We have to raise a satellite antenna over the nose of a survey drone. It weighs 19 g, is 26 mm across and 46 mm tall, and screws onto an SMA bulkhead socket whose nut and flange clamp the panel between them. The socket's thread is 9.5 mm long; leave at least 6 mm of it above the panel for nut and antenna.

The seat stands on a flat cover. With x forward from the aircraft's middle, the antenna's axis is at x 125 on the centreline, over a 26 mm opening for the lead. Holes for 2.2 mm tapping screws, heads 4.2 mm, are at x 106 and 120, 22.6 mm to either side. A whip antenna 9.6 mm across stands on a 1.6 mm nut at x 115, 30 mm to starboard. The wing begins at x 99 and rises to 38 mm above the cover; at least half of the antenna must look over it.

It lives in full sun at up to 20 m/s. Sixty a year.

Half of the 46 mm antenna must clear a 38 mm wing, so its base has to be at least 15 mm up. The seat is 19 mm high, which leaves 27 mm of antenna in view.

ASA stands the sun, and filament printing suits a hollow part at this number. It is printed on its flange. The ceiling of the 26 mm bore can't simply bridge, as the rim of the hole in its middle, on which the socket's flange bears, would start in the air. It is printed on a support, which comes out through the open bore.

That bore matches the opening below and gives room to hold the socket from below. The top is 3 mm thick with a 6.7 mm hole, which leaves 6.5 mm of thread above it. The outside tapers from an ellipse of 45 x 39 mm to one of 36 x 35 mm, which supports the antenna's full base and leaves the screw heads free. The flange is 1.5 mm thick and starts at x 100, 1 mm ahead of the wing. It reaches 25 mm to either side and can't be wider, as it stops only 0.2 mm short of the whip antenna.

The part in FreeCAD (millimetres):

```python
"""Antenna seat. x as on the aircraft; its flange lies on z = 0."""

import math
import FreeCAD as App
import Part
from FreeCAD import Vector

SMA_HOLE = 6.5
CAP_T = 3
HELIX_X = 125
HELIX_SEAT = 19
SEAT_X, SEAT_BASE, SEAT_TOP, SEAT_BORE, SEAT_HALF, SEAT_FLANGE, SEAT_SCREWS = (100, 146), 19.5, 17.5, 26, 25, 1.5, [(106, 22.6), (120, 22.6)]
SIDES = (1, -1)


def outline(corners):
    """A face through corners (x, y, radius)."""
    ends = []
    for before, corner, after in zip([corners[-1], *corners], corners, [*corners[1:], corners[0]]):
        here = Vector(corner[0], corner[1], 0)
        back = (Vector(before[0], before[1], 0) - here).normalize()
        on = (Vector(after[0], after[1], 0) - here).normalize()
        half, radius = back.getAngle(on) / 2, corner[2]
        reach = radius / math.tan(half)
        middle = here + (back + on).normalize() * (radius / math.sin(half) - radius)
        ends.append((here + back * reach, middle, here + on * reach))
    edges = []
    for (start, middle, end), following in zip(ends, [*ends[1:], ends[0]]):
        edges.append(Part.Arc(start, middle, end).toShape())
        edges.append(Part.makeLine(end, following[0]))
    return Part.Face(Part.Wire(edges))


def both_sides(half):
    """The corners of one side and those of its mirror image in y."""
    return [*((x, -y, radius) for x, y, radius in half), *reversed(half)]


def paired(points):
    return [(x, side * y) for x, y in points for side in SIDES]


rear, front = SEAT_X
flange = outline(both_sides([(rear, SEAT_HALF, 3), (front - 17, SEAT_HALF, 10), (front, 10, 8)])).extrude(Vector(0, 0, SEAT_FLANGE))
screws = [Part.makeCylinder(1.2, SEAT_FLANGE + 2, Vector(x, y, -1)) for x, y in paired(SEAT_SCREWS)]
flange = flange.cut(screws)

sections = []
for z, x, length, width in ((SEAT_FLANGE, (rear + front) / 2, (front - rear) / 2 - 0.5, SEAT_BASE), (HELIX_SEAT, HELIX_X, SEAT_TOP + 0.5, SEAT_TOP)):
    sections.append(Part.Wire([Part.Ellipse(Vector(x, 0, z), length, width).toShape()]))
seat = Part.makeLoft(sections, True)

part = flange.fuse(seat).removeSplitter()
part = part.cut(Part.makeCylinder(SEAT_BORE / 2, HELIX_SEAT - CAP_T, Vector(HELIX_X, 0, 0)))
part = part.cut(Part.makeCylinder(SMA_HOLE / 2 + 0.1, HELIX_SEAT + 2, Vector(HELIX_X, 0, -1)))

result = part
Part.show(result)
```
